- Holds and shields the circuit board with which a driverless cart senses magnetic tape on the floor.
- The board is 28 x 176 mm and 1.6 mm thick, with four 3.2 mm holes at 18 x 168 mm.
- A flat bracket closes the housing from above. Its underside is 45 mm above the floor, and it has two 4.5 mm holes 188 mm apart, on the housing's long centre line. The cable leaves through the bracket.
- A bracket wall stands 25.5 mm behind that centre line.
- At least 20 mm must stay free above the floor.
- The housing must not disturb the magnetic field. It meets dust and the odd scrape.
- 120 a year; no money for a mould.

The tape is read through the bottom, so the housing must not be magnetic. At 120 a year I print it in PA12 powder, which needs no tool and lets me put thick and thin walls side by side.

It is an open box, 36 x 200 x 20 mm, hung under the bracket. Its bottom is 25 mm above the floor and only 2 mm thick. The pocket leaves 2 mm beside the board and 1 mm at each end. Four bosses, 6 mm high, carry the board and take small tapping screws, and about 10 mm remains above it for components and the plug.

The ends are solid for 11 mm. Each has a 3.3 mm hole, 15 mm deep, for a 4.2 mm tapping screw through the bracket, so there are no inserts to fit. The upright corners are rounded to 4 mm.

The model, in CadQuery:

```python
"""Sensor housing. z runs up from its underside, which is 25 mm above the floor."""

import cadquery as cq

SENSOR_BOX = (36, 200, 20)
SENSOR_WALL = 2
SENSOR_SCREWS = 188
SENSOR_BOARD = (28, 176)
SENSOR_BOARD_SCREWS = (18, 168)
SENSOR_BOSS = 6

width, length, height = SENSOR_BOX
cavity = (
    cq.Workplane("XY", origin=(0, 0, SENSOR_WALL))
    .rect(width - 2 * SENSOR_WALL, SENSOR_BOARD[1] + 2)
    .extrude(height)
    .edges("|Z")
    .fillet(2)
)
bosses = (
    cq.Workplane("XY")
    .rarray(*SENSOR_BOARD_SCREWS, 2, 2)
    .circle(3.5)
    .extrude(SENSOR_WALL + SENSOR_BOSS)
)
housing = (
    cq.Workplane("XY")
    .rect(width, length)
    .extrude(height)
    .edges("|Z")
    .fillet(4)
    .cut(cavity)
    .union(bosses)
    .copyWorkplane(cq.Workplane("XY", origin=(0, 0, SENSOR_WALL + SENSOR_BOSS)))
    .rarray(*SENSOR_BOARD_SCREWS, 2, 2)
    .hole(2.2, SENSOR_BOSS + 1)
    .copyWorkplane(cq.Workplane("XY", origin=(0, 0, height)))
    .pushPoints([(0, -SENSOR_SCREWS / 2), (0, SENSOR_SCREWS / 2)])
    .hole(3.3, 15)
)

result = housing
```
